Upper frame of a round floor robot, radius 175. Datum: floor at body centre, y rearward, mm.
- Chassis: six posts, tops z 62, at (±76, −73), (±134, 52), (±19, 154). Wheel arches peak at z 73.6, x ±102 to ±129.
- Bin, from above: 182 wide, y −19 to 63, floor z 21, but z 54 ahead of y 26. Its front corner beyond x 76.5, ahead of y −6.5, is cut off for the roller's gear case. Inlet 65 × 15 at centre, over a 68 × 18 brush throat whose bellows flares to 80 × 30; rear outlet 80 wide, z 26 to 48.
- Lidar: seats z 57.5 at (0, 152), (±23.5, 77.5); 59 rotor at y 111.
- Turret guard: 4.4 pegs at (±42, 91.5), (±42, 130.5), sliding 1.2 back. Its tab presses a microswitch under the deck at (−47.6, 113).
- Lid: 2.5 hinge pins at (±113, 101), z 73.6; 6 × 2 magnets at (±48, −132); finger notch in the middle of its front edge.
- Keys: 25 (with its ring) and 31 across, at y −135 and −113; reset key 11.6 across, at (−29, −135).
- Bumper: ahead of y 16, moves 3.5 back, or 2.3 aside and 2.5 back under a knock on its flank.
- Tank: leaves rearward through an opening in the chassis, ±141 wide, below z 22.5.
- Fan exhaust: x −38, z 38 to 53.
- Rear panel: 2.6 pegs at (±90, 114), (±50, 75); snap arms at (±72, 92), (±72, 128).
- Cleaning tool, under the lid: 3.3 holes at (−141, −28), (−141, −6).

Lifting load 42 N. 50,000 a year.

One ABS moulding carries lidar, lid and bin, so the same tool places all three.

- **Deck:** 2.5 mm thick, top at z 73.6, with 1.6 mm ribs 4 mm deep underneath. The arches would run into it, so it rises locally to 75.6, leaving 0.4 mm over them and a 1.6 mm roof.
- **Bin well:** it hangs from the deck with 2 mm walls, stepped like the bin. Play is 3.5 mm at each side and 0.7 mm front and back, but two pads on the step leave only 0.1 mm in front, to hold the bin against its outlet gasket.
- **Screws:** wells sink the heads to z 64, each on a 2 mm floor. Lifting puts 42 / 6 = 7 N on each if they share it evenly.
- **Rear wall:** it starts behind the bumper and is cut away where the tank slides out. Eight slots, 2 to 2.5 mm wide and about 13.5 mm high, let the fan's air out; a mould slide forms them.
- **Guard:** four slots in the deck guide its pegs, and two small blocks take its springs.

The deck's front edge is bevelled to clear the moving bumper.

The part in CadQuery (millimetres):

```python
"""Top shell."""

import math
import cadquery as cq

DRAFT = 0.6
WALL = 2.0
RIB = 1.6
SIDES = (1, -1)  # left, right
PILOT, CLEAR = 2.3, 3.3  # holes for 2.9 tapping screws
SMALL_PILOT = 1.75
GLUE = 0.1
SWITCH_PILOT = 1.45
BODY_R = 175
SKIRT_Z, RIM_Z, TOP_Z = 14, 77.6, 79
LID_R = 160.5
LID_Z = 76.2
PANEL_Z = 76.8
DECK_UNDER, DECK_Z = 71.1, 73.6  # the top shell under the lid
REAR_WALL_Y = 21
START_KEY = (0, -135)
KEY_RING_D = 25
DOCK_KEY, DOCK_D = (0, -113), 31
KEY_SCREWS = [(25, -135), (-29, -113)]
RESET = (-29, -135)
RESET_D = 11.6
FINGER_WELL, FINGER_FLOOR = (14, -166, -149.5), 66.8  # the well under the notch in the lid's front edge: half width, front and back; its floor
VENT_X, VENT_PITCH, VENTS, VENT_Z = -70, 6, 8, (41, 55)
HINGE_X, HINGE_Y, HINGE_W, HINGE_PIN_L = 113, 101, 12, 20
NECK_R = (16.3, 23.3)
GUSSET_Y, GUSSET_T = 30, 2.2
PANEL_PEGS = [(s * x, y) for x, y in ((90, 114), (50, 75)) for s in SIDES]
PANEL_HOOK_X, PANEL_HOOK_Y, PANEL_CATCH_Z = 72, (92, 128), 68.1
CATCHES, CATCH_Z = [(s * 48, -132) for s in SIDES], (DECK_Z - 3, DECK_Z + 0.3)
TOOL_AT = (-141, -6)
LEAD_W = 2.9
DECK_RIBS = [(76, -73, 76, -144), (76, -95, 132, -95), (0, -79.5, 76, -79.5), (111.2, 36, 111.2, 70), (110.6, 70, 146, 70), (82, 70, 82, 138), (58, 140, 82, 140)]
HULL_AT, HULL_R, HULL_TOP = (0, 3), 169.3, 38
BAY_UNDER = 22.5
SHELL_SCREWS = [(s * x, y) for x, y in ((76, -73), (134, 52), (19, 154)) for s in SIDES]
SHELL_SEAT_Z = 62
ARM_X = 125.5
WELL_X = (102.5, 146)
ARCH_X = ARM_X + 3.1
THROAT = (34, 9)
TURRET = (0, 111)
ROTOR_R = 29.6
GUARD_X = 42
GUARD_TRAVEL = 1.2
GUARD_PEG_D = 4.4
GUARD_SCREWS = [(s * GUARD_X, TURRET[1] + t * 19.5) for t in SIDES for s in SIDES]
GUARD_SPRING_Y, GUARD_SWITCH, GUARD_TAB_X = (TURRET[1] - 5, TURRET[1] + 5), (-47.6, 113, DECK_UNDER - 2), -44.6
LIDAR_SCREWS = [(0, 41), (23.5, -33.5), (-23.5, -33.5)]
LIDAR_Z = 57.5
BIN_X = 91
BIN_Y = (-18.8, 62.8)
BIN_STEP_Y = 26
BIN_Z = 21
BIN_SHELF_Z = 54
BIN_NOTCH = (76.5, -6.5)  # this corner clears the roller's gear case, and lets the door on one way only
BIN_PLAY = (3.5, 0.7)
OUTLET_X = 40
DUCT_HIGH = 52
TANK_GATE_X = 141


def polar(r, angle, at=(0, 0)):
    return (at[0] + r * math.cos(math.radians(angle)), at[1] + r * math.sin(math.radians(angle)))


def pair(x, y):
    return [(x, y), (-x, y)]


def level(z):
    return cq.Workplane("XY", origin=(0, 0, z))


def poly(plane, *corners):
    """Draws a polygon on a workplane; a corner's third number rounds it."""
    face = cq.Face.makeFromWires(cq.Wire.makePolygon([cq.Vector(*c[:2]) for c in corners], close=True))
    for x, y, r in (c for c in corners if len(c) > 2 and c[2]):
        corner = min(face.Vertices(), key=lambda v: math.dist(v.toTuple(), (x, y, 0)))
        face = face.fillet2D(r, [corner])
    return plane.newObject([face.outerWire().moved(plane.plane.location)]).toPending()


# These extrude from one level to another; the draft narrows them on the way.
def rect(x0, x1, y0, y1, start, end, draft=0, r=0):
    return poly(level(start), (x0, y0, r), (x1, y0, r), (x1, y1, r), (x0, y1, r)).extrude(end - start, taper=draft)


def pads(w, h, places, start, end, draft=0):
    return level(start).pushPoints(places).rect(w, h).extrude(end - start, taper=draft)


def discs(d, places, start, end, draft=0):
    return level(start).pushPoints(places).circle(d / 2).extrude(end - start, taper=draft)


def bore(d, places, start, end):
    """A deep hole with half a degree of draft, d across at half its depth."""
    return discs(d + abs(end - start) * math.tan(math.radians(0.5)), places, start, end, 0.5)


def turned(*profile, at=(0, 0)):
    """Revolves a profile of (radius, z) about an upright axis."""
    return poly(cq.Workplane("YZ", origin=(*at, 0)), *profile).revolve(360, (0, 0, 0), (0, 1, 0))


def rise(run, angle):
    return run * math.tan(math.radians(angle))


RIM_OUTSIDE = [(BODY_R, SKIRT_Z), (BODY_R - 0.55, 73.4, 3), (171.3, RIM_Z + 0.3, 2.5)]
RIM_INSIDE = [(170.5, 73.9), (172.2, 72), (172.75, SKIRT_Z)]


def bin_shape(grow_x, grow_y, top, shelf, floor):
    """The bin's stepped outline, grown by so much: also its well and its inside."""
    x, notch_x = BIN_X + grow_x, BIN_NOTCH[0] + grow_x
    front, notch_y, back, r = BIN_Y[0] - grow_y, BIN_NOTCH[1] - grow_y, BIN_Y[1] + grow_y, 6 + grow_y
    return (
        poly(level(top), (-x, front, r), (notch_x, front, r), (notch_x, notch_y, 4 - grow_y), (x, notch_y, r), (x, back, r), (-x, back, r))
        .extrude(floor - top, taper=DRAFT)
        .cut(rect(-110, 110, -60, BIN_STEP_Y - grow_y + 0.5, floor - 1, shelf, DRAFT))
    )


def tank_gate(top):
    """The opening in a rear wall through which the tank slides."""
    return rect(-TANK_GATE_X, TANK_GATE_X, 90, 240, 10, top, DRAFT)


def finger_well(grow, start, end):
    half, front, back = FINGER_WELL
    return rect(-half - grow, half + grow, front + 1.5 - grow, back + grow, start, end, DRAFT, 3 + grow)


def guard_tab():
    """The footprint of the tab with which the turret's guard presses its switch."""
    x, y, _ = GUARD_SWITCH
    face = y - LEVER_PIVOT[1] - rise(GUARD_TAB_X - x - LEVER_PIVOT[0], LEVER_READY) - 0.45
    return GUARD_TAB_X - 2, GUARD_TAB_X, face - 2.5, face


def well_room():
    return bin_shape(*BIN_PLAY, DECK_Z, BIN_SHELF_Z - 0.2, BIN_Z)


def dock_room(grow):
    """The dock key: a disc that the start key's ring bites into."""
    return discs(DOCK_D + 2 * grow, [DOCK_KEY], DECK_UNDER, DECK_Z).cut(
        discs(KEY_RING_D + 0.6 - 2 * grow, [START_KEY], DECK_UNDER - 1, DECK_Z + 1)
    )


def switch_seat(x, y, facing):
    """The holes of a microswitch: the inner one takes a screw, the outer one a peg."""
    return sorted(switch_holes(x, y, facing), key=lambda at: abs(at[0]))


def switch_holes(x, y, facing):
    return [(x + u, y - facing * 1.5) for u in (-3.25, 3.25)]


LEVER_PIVOT = (-5.3, 3.65)
LEVER_READY = 11

x, inboard = PANEL_HOOK_X, HINGE_X - HINGE_W / 2
lidar = [(TURRET[0] + u, TURRET[1] + v) for u, v in LIDAR_SCREWS]
well_x, well_y = BIN_X + BIN_PLAY[0] + WALL, (BIN_Y[0] - BIN_PLAY[1] - WALL, BIN_Y[1] + BIN_PLAY[1] + WALL)

# the deck's edge is bevelled under the bumper's rim
sway_room = turned(
    (HULL_R - 1.8, DECK_Z + 0.2), (HULL_R + 0.2, DECK_Z - 1.8), (HULL_R + 0.2, DECK_Z + 0.2), at=HULL_AT
).cut(rect(-200, 200, REAR_WALL_Y + 0.3, 200, DECK_UNDER, TOP_Z))

# rear wall with its dished rim
part = turned(*RIM_OUTSIDE, (LID_R + 0.5, 74.95), (LID_R + 0.5, DECK_UNDER), (163.4, DECK_UNDER), (163.6, 72.6), *RIM_INSIDE)
part = part.cut(rect(-200, 200, -200, REAR_WALL_Y + 0.7, 80, 10, DRAFT))
for k in range(VENTS):
    u = VENT_X + k * VENT_PITCH
    vent = poly(
        cq.Workplane("XZ", origin=(0, 176, 0)),
        (u - 1.3, VENT_Z[0], 1), (u + 1.3, VENT_Z[0], 1), (u + 1.3, VENT_Z[1], 1), (u - 1.3, VENT_Z[1], 1),
    ).extrude(24, taper=1)
    part = part.cut(vent)
part = part.cut(tank_gate(BAY_UNDER + 0.2))

# deck, and the inner wall behind the bumper
deck_r = HULL_R - 0.3
deck_x = math.sqrt(deck_r**2 - (REAR_WALL_Y - HULL_AT[1]) ** 2)
part = part.union(discs(2 * LID_R + 3, [(0, 0)], DECK_UNDER, DECK_Z))
part = part.union(
    level(DECK_UNDER)
    .moveTo(-deck_x, REAR_WALL_Y)
    .lineTo(deck_x, REAR_WALL_Y)
    .threePointArc((0, HULL_AT[1] - deck_r), (-deck_x, REAR_WALL_Y))
    .close()
    .extrude(DECK_Z - DECK_UNDER)
)
part = part.cut(sway_room)
wall_end = HULL_TOP + 0.3
slope = rise(DECK_UNDER - wall_end, DRAFT)
inner_wall = turned(
    (HULL_R - 2.9, DECK_UNDER), (HULL_R - 0.5, DECK_UNDER), (HULL_R - 0.5 - slope, wall_end), (HULL_R - 2.9 + slope, wall_end), at=HULL_AT
)
for a, b in ((176, 256), (284, 364)):
    wedge = poly(level(DECK_UNDER), HULL_AT, polar(300, a, HULL_AT), polar(300, b, HULL_AT)).extrude(wall_end - DECK_UNDER, taper=DRAFT)
    part = part.union(inner_wall.intersect(wedge))
for s in SIDES:
    for x0, y0, x1, y1 in DECK_RIBS:
        middle = (s * (x0 + x1) / 2, (y0 + y1) / 2)
        part = part.union(pads(max(abs(x1 - x0), RIB), max(abs(y1 - y0), RIB), [middle], DECK_UNDER, DECK_UNDER - 4, DRAFT))

# bin well, open to the brush throat and to the fan duct
part = part.union(bin_shape(BIN_PLAY[0] + WALL, BIN_PLAY[1] + WALL, DECK_Z, BIN_SHELF_Z - 0.2 - WALL, BIN_Z - WALL))
part = part.cut(well_room())
part = part.union(pads(2, 1.9, pair(50, BIN_STEP_Y - 0.55), BIN_Z, 45, DRAFT))  # they hold the bin against the outlet gasket
part = part.cut(pads(2 * THROAT[0] + 16, 2 * THROAT[1] + 15, [(0, 0)], BIN_SHELF_Z - 3, BIN_SHELF_Z).edges("|Z").fillet(8))
part = part.cut(rect(-OUTLET_X - 8.6, OUTLET_X + 8.6, 60, 70, BIN_Z - 3, DUCT_HIGH + 1, DRAFT))

# fingers that pinch the lidar's lead against the well
part = part.union(pads(1.4, 6, [(-well_x - LEAD_W - 0.7, y) for y in (-8, 22, 52)], DECK_UNDER, 65, DRAFT))
part = part.union(pads(6, 1.4, [(-80, well_y[0] - LEAD_W - 0.7), (-72, well_y[1] + LEAD_W + 0.7)], DECK_UNDER, 65, DRAFT))

# blisters over the wheel arches, and the well under the lid's notch
for s in SIDES:
    part = part.union(rect(s * (WELL_X[0] - 2.2), s * (ARCH_X + 2.2), -17.2, 17.2, DECK_Z, DECK_Z + 2, r=2.6))
    part = part.cut(rect(s * (WELL_X[0] - 0.5), s * (ARCH_X + 0.5), -15.5, 15.5, DECK_UNDER, DECK_Z + 0.4, r=1))
part = part.union(finger_well(1.5, DECK_UNDER, FINGER_FLOOR - 1.5))
part = part.cut(finger_well(0, DECK_Z, FINGER_FLOOR))
part = part.cut(rect(-FINGER_WELL[0], FINGER_WELL[0], -170, FINGER_WELL[1] + 6 if False else FINGER_WELL[1] + 6, DECK_Z, FINGER_FLOOR + 2.5, DRAFT))

# screw wells
part = part.union(discs(10.6, SHELL_SCREWS, DECK_UNDER, SHELL_SEAT_Z, DRAFT))
part = part.cut(discs(7, SHELL_SCREWS, DECK_Z, SHELL_SEAT_Z + WALL, DRAFT))
part = part.cut(discs(CLEAR, SHELL_SCREWS, SHELL_SEAT_Z, DECK_Z))

# lidar and guard
part = part.union(discs(6.2, lidar, DECK_UNDER, LIDAR_Z, DRAFT))
part = part.cut(bore(PILOT, lidar, LIDAR_Z, DECK_UNDER))
part = part.cut(
    level(DECK_UNDER)
    .pushPoints([(u, v + GUARD_TRAVEL / 2) for u, v in GUARD_SCREWS])
    .slot2D(GUARD_PEG_D + GUARD_TRAVEL, GUARD_PEG_D + 0.3, 90)
    .extrude(DECK_Z - DECK_UNDER)
)
part = part.union(pads(2.6, 2, pair(GUARD_X, GUARD_SPRING_Y[1] + 1), DECK_Z, PANEL_Z - 0.3))  # the springs' seats
x0, x1, y0, y1 = guard_tab()
part = part.cut(rect(x0 - 0.4, x1 + 0.4, y0 - 0.4, y1 + GUARD_TRAVEL + 0.4, DECK_UNDER, DECK_Z))
screw_at, peg = switch_seat(*GUARD_SWITCH[:2], -1)
part = part.union(pads(11, 4.6, [(GUARD_SWITCH[0], peg[1])], DECK_UNDER, GUARD_SWITCH[2]))
part = part.union(discs(1.85, [peg], GUARD_SWITCH[2], GUARD_SWITCH[2] - 3))
part = part.cut(discs(SWITCH_PILOT, [screw_at], GUARD_SWITCH[2], DECK_Z))
part = part.cut(discs(2 * ROTOR_R + 3, [TURRET], DECK_UNDER, DECK_Z))

# keys
part = part.cut(discs(KEY_RING_D - 2.6, [START_KEY], DECK_UNDER, DECK_Z))
part = part.cut(dock_room(0.3))
part = part.union(discs(4.8, KEY_SCREWS, DECK_Z, LID_Z - 0.3))
part = part.cut(discs(SMALL_PILOT, KEY_SCREWS, DECK_UNDER, LID_Z))
part = part.cut(discs(RESET_D + 0.6, [RESET], DECK_UNDER, DECK_Z))

# hinge, catch and panel seats
part = part.union(pads(HINGE_PIN_L + 4, 7, pair(HINGE_X, HINGE_Y), DECK_UNDER, DECK_UNDER - 1))
for s in SIDES:
    part = part.cut(rect(s * (inboard - 0.4), s * (inboard + HINGE_W + 0.4), HINGE_Y - NECK_R[1] - 0.6, HINGE_Y + 7.5, DECK_UNDER - 1, DECK_Z))
    part = part.cut(rect(s * (inboard - 0.4), s * (inboard + GUSSET_T + 0.4), GUSSET_Y, HINGE_Y, DECK_UNDER - 1, DECK_Z))
for s in SIDES:
    pin = cq.Workplane("YZ", origin=(s * HINGE_X, HINGE_Y, DECK_Z)).circle(2.7 / 2).extrude(HINGE_PIN_L / 2 + 0.3, both=True)
    part = part.cut(pin)
part = part.union(discs(9, CATCHES, DECK_UNDER, CATCH_Z[0] - 1.6))
part = part.cut(discs(6 + GLUE, CATCHES, DECK_Z, CATCH_Z[0]))
part = part.cut(discs(2.8, PANEL_PEGS, DECK_UNDER, DECK_Z))
part = part.union(pads(1.6, 9, [(s * (x + 0.9), y) for s in SIDES for y in PANEL_HOOK_Y], DECK_UNDER, PANEL_CATCH_Z, DRAFT))
part = part.cut(pads(2.5, 6.8, [(s * (x - 1.15), y) for s in SIDES for y in PANEL_HOOK_Y], DECK_UNDER, DECK_Z))
part = part.union(discs(3, [(TOOL_AT[0], TOOL_AT[1] + v) for v in (-22, 0)], DECK_Z, DECK_Z + 2.4))

result = part
```
